Design the output pinion of a gantry's axis gearbox. It plugs into the gearbox's hollow shaft and drives along a rack. Distances run outward from the hollow shaft's end face.

- Hollow shaft: 20 mm bore, 92 mm long, with a keyway for a 6 mm key. Its far end is open, for holding your part in.
- Support bearing: 25 x 47 x 12 mm, from 26 to 38 mm.
- Rack: module 1.5, 20° pressure angle, hardened, from 58 to 78 mm. Its tooth tips are 15 mm from the shaft's axis. From 75.5 mm on they lie against a fixed shoulder, 11 to 15 mm from the axis, which your part must clear.

The tooth force is 1.7 kN for long periods and 4.6 kN in short peaks, in both directions. The pinion should come out without opening the gearbox. Its teeth get a film of oil. We need 240 a year.

The rack's tips at 15 mm put the pitch radius at 16.5 mm, so the pinion has 22 teeth of module 1.5. They are cut in one piece with the shaft, as a separate gear would leave little wall over a 25 mm seat.

Hard teeth on a tough core call for 16MnCr5: turned, hobbed, case hardened, and ground on the seats. The teeth themselves stay unground. They are 18 mm wide, and 17 mm of that meets the rack; they end at 75 mm, 0.5 mm before the rack's shoulder. The peak force bends them with 4,600 / (17 x 1.5 x 0.33) = 547 MPa, acceptable only as a short peak; at 1.7 kN it is 202.

The neck behind them is 28.5 mm, below the 29.25 mm root, so the hob runs out freely. It is also the support bearing's shoulder, and the bearing needs at least 28.2 mm. The neck's edge is therefore broken by only 0.1 mm, which leaves a flat up to 28.3. A 27.5 mm neck would be 0.7 mm too low, and a 0.5 mm chamfer would leave its flat only up to 26.5. The 19.96 mm shank slides in by hand up to a shoulder. A 50 mm key carries the torque, and an M8 thread in the tail draws the shaft home. The tail ends 3 mm inside the bore, so the pull goes to the shoulder.

The part in FreeCAD (millimetres):

```python
"""Pinion shaft. z = 0 is the middle of the hollow shaft, whose end face is at z = 46; +z runs outward, to the rack."""

import FreeCAD as App
import Part
from FreeCAD import Vector
from math import acos, cos, pi, radians, sin, tan

PITCH = {3: 0.5, 4: 0.7, 5: 0.8, 6: 1, 8: 1.25, 10: 1.5, 12: 1.75, 16: 2, 20: 2.5, 24: 3}
CORE = {3: 2.5, 4: 3.3, 5: 4.2, 6: 5, 8: 6.8, 10: 8.5, 12: 10.2, 16: 14, 20: 17.5, 24: 21}
LEAD_IN = 0.5  # chamfer on bores, spigots and shaft ends
SLIP = 0.04  # comes off a spigot or shaft that is pushed in by hand
TIGHT = 0.012  # goes on a shaft under a bearing: k6


def spin(outside):
    """Revolves about Z. The profile is (diameter, z), with z rising."""
    points = [Vector(d / 2, 0, z) for d, z in outside]
    points = [Vector(0, 0, outside[0][1])] + points + [Vector(0, 0, outside[-1][1])]
    face = Part.Face(Part.makePolygon(points + [points[0]]))
    return face.revolve(Vector(0, 0, 0), Vector(0, 0, 1), 360)


def involute(module, teeth, backlash, z=0):
    """The section of a 20 degree spur gear, with a tooth on +X."""
    pitch_r = module * teeth / 2
    base, tip, root = pitch_r * cos(radians(20)), pitch_r + module, pitch_r - 1.25 * module
    roll = lambda r: tan(acos(min(base / r, 1))) - acos(min(base / r, 1))
    half = lambda r: pi / 2 / teeth - backlash / 2 / base + roll(pitch_r) - roll(r)
    polar = lambda r, a: Vector(r * cos(a), r * sin(a), z)
    low = max(base, root)
    middle = (low + tip) / 2
    step = 2 * pi / teeth
    edges = []
    for k in range(teeth):
        a = k * step
        if base > root:
            edges.append(Part.LineSegment(polar(root, a - half(base)), polar(base, a - half(base))).toShape())
        edges.append(Part.Arc(*[polar(r, a - half(r)) for r in (low, middle, tip)]).toShape())
        edges.append(Part.Arc(*[polar(tip, a + f * half(tip)) for f in (-1, 0, 1)]).toShape())
        edges.append(Part.Arc(*[polar(r, a + half(r)) for r in (tip, middle, low)]).toShape())
        if base > root:
            edges.append(Part.LineSegment(polar(base, a + half(base)), polar(root, a + half(base))).toShape())
        edges.append(Part.Arc(*[polar(root, b) for b in (a + half(low), a + step / 2, a + step - half(low))]).toShape())
    return Part.Face(Part.Wire(edges))


MODULE, PINION_TEETH = 1.5, 22
PINION_BACKLASH = 0.08
PINION_BEARING = (25, 47, 12)
SPACER_Y = 72
SHAFT_END = 46
SHAFT_BORE = 20
PINION_Y = (103, 121)
PINION_KEY = (6, 6, 50, 3.5)
PINION_KEY_Y = 14
KEY_FIT = 0.03
PINION_TAIL = 3 - SHAFT_END
NECK_D, NECK_EDGE = 28.5, 0.1  # the neck is the bearing's shoulder, so its edge is only just broken
SHOULDER_Z = SPACER_Y + PINION_BEARING[2]
TAIL_D = SHAFT_BORE - SLIP
SPACER_D = PINION_BEARING[0] - 0.5
SEAT_D = PINION_BEARING[0] + TIGHT
PINION_OUTSIDE = [
    (TAIL_D - 2 * LEAD_IN, PINION_TAIL),
    (TAIL_D, PINION_TAIL + LEAD_IN),
    (TAIL_D, SHAFT_END),
    (SPACER_D - 2 * LEAD_IN, SHAFT_END),
    (SPACER_D, SHAFT_END + LEAD_IN),
    (SPACER_D, SPACER_Y),
    (SEAT_D, SPACER_Y),
    (SEAT_D, SHOULDER_Z),
    (NECK_D - 2 * NECK_EDGE, SHOULDER_Z),
    (NECK_D, SHOULDER_Z + NECK_EDGE),
    (NECK_D, PINION_Y[0]),
]
PINION_THREAD = (8, 20)  # size, depth


def key_outline(key, y, z=0, tight=0):
    r = (key[0] - tight) / 2
    top, bottom = z + key[2] / 2, z - key[2] / 2
    return Part.Face(Part.Wire([
        Part.LineSegment(Vector(r, y, bottom + r), Vector(r, y, top - r)).toShape(),
        Part.Arc(Vector(r, y, top - r), Vector(0, y, top), Vector(-r, y, top - r)).toShape(),
        Part.LineSegment(Vector(-r, y, top - r), Vector(-r, y, bottom + r)).toShape(),
        Part.Arc(Vector(-r, y, bottom + r), Vector(0, y, bottom), Vector(r, y, bottom + r)).toShape(),
    ]))


shaft = spin(PINION_OUTSIDE)
gear = involute(MODULE, PINION_TEETH, PINION_BACKLASH, PINION_Y[0]).extrude(Vector(0, 0, PINION_Y[1] - PINION_Y[0]))
p = shaft.fuse(gear).removeSplitter()

key_floor = SHAFT_BORE / 2 - PINION_KEY[3]
keyway = key_outline(PINION_KEY, key_floor, PINION_KEY_Y, KEY_FIT).extrude(Vector(0, SHAFT_BORE - key_floor, 0))
p = p.cut(keyway)

size, depth = PINION_THREAD
mouth = Vector(0, 0, PINION_TAIL)
p = p.cut(Part.makeCylinder(size / 2, depth, mouth))
p = p.cut(Part.makeCylinder(CORE[size] / 2, depth + 2 * PITCH[size], mouth))

result = p.removeSplitter()
Part.show(result)
```
